Background: the seat of a fold-up shower stool is a row of eight bars. This piece ties their front ends together and is the edge people grip and perch on.

Requirements, from the middle of its rear face:
- Six bars 24 mm wide, centred 25, 75 and 125 mm to each side, and two 28 mm wide at 177 mm. All are 28 mm high.
- Each is joined by two glued 8 x 40 mm dowels, 6 mm above and below the middle, half in each piece.
- Folded, it may be no thicker than the bars.
- Up to 76 mm of room in front, and 250 mm to each side.
- 981 N anywhere along it. The two outermost bars have no stop of their own, so a load there must pass to their neighbours.
- Daily water, bare skin.
- 20,000 a year.

The worst case is a person perching on one end, 80 mm beyond the nearest bar that has a stop: 981 x 0.080 = 78 N m at that bar. A teak rail 28 mm high and 30 mm deep takes this with about 27 MPa at the section weakened by the dowel holes, well within the wood's strength.

Bare beech would bear the load as well, but not the daily water: it is not durable (class 5 of EN 350) and rots where it stays damp, first around the dowels. The rail and its dowels are therefore of teak, class 1, and of heartwood only, as teak's sapwood rots like beech. Teak is oily, so the holes and dowels are wiped with acetone just before they are glued, with waterproof glue. The bars are of beech, and their end grain, which holds half of each dowel, soaks up water fastest. Their designer is asked to make them of teak too, at the same size. The rail isn't made until they are changed, as its joints would still rot in bars of beech.

The 28 mm height matches the bars, so the rail adds nothing to the folded thickness. The 30 mm depth takes dowel holes 21 mm deep, with 1 mm of glue room beyond half a dowel, and still leaves 9 mm of unbroken wood at the front.

At 410 mm long, it overhangs the outer bars by 14 mm at each end. All edges are rounded by 2 mm for hands and legs.

The bar is moulded with its grain lengthwise. One router set-up then rounds the ends and drills all sixteen holes, so their spacing comes from a single zero.

CAD program (OpenSCAD, mm):

```openscad
// Front rail, of teak heartwood. Origin in the middle of the face that lies on the slats.

$fn = 96;

EDGE_R = 2; // on the edges of all bars
BAR_W = 24;
BAR_D = 28;
GAP = 1; // between a bar of the seat (slat) and the wall frame's upright beside it: room for both to swell
PITCH = 2 * (BAR_W + GAP);
UPRIGHTS = 7;
UPRIGHT_XS = [for (i = [0 : UPRIGHTS - 1]) (i - (UPRIGHTS - 1) / 2) * PITCH];
INNER_XS = [for (i = [0 : UPRIGHTS - 2]) UPRIGHT_XS[i] + PITCH / 2];
RAIL_L = (UPRIGHTS - 1) * PITCH + BAR_W;
OUTER_W = 28;
OUTER_X = RAIL_L / 2 + GAP + OUTER_W / 2;
SLAT_XS = concat([-OUTER_X], INNER_XS, [OUTER_X]);
FRONT_L = 410;
FRONT_W = 30;
DOWEL_D = 8;
DOWEL_L = 40;
DOWEL_ZS = [-6, 6];
DOWEL_DEPTH = DOWEL_L / 2 + 1;
eps = 0.01;

// ball with vertices on its poles, so that it reaches its full radius along every axis
module ball(r) {
    rotate_extrude()
        intersection() {
            circle(r = r);
            translate([0, -r]) square([r, 2 * r]);
        }
}

module bar() {
    hull()
        for (x = [-1, 1] * (FRONT_L / 2 - EDGE_R),
             y = [EDGE_R, FRONT_W - EDGE_R],
             z = [-1, 1] * (BAR_D / 2 - EDGE_R))
            translate([x, y, z]) ball(EDGE_R);
}

module rail() {
    difference() {
        bar();
        for (x = SLAT_XS, z = DOWEL_ZS)
            translate([x, -eps, z])
                rotate([-90, 0, 0])
                    cylinder(d = DOWEL_D, h = DOWEL_DEPTH + eps);
    }
}

rail();
```
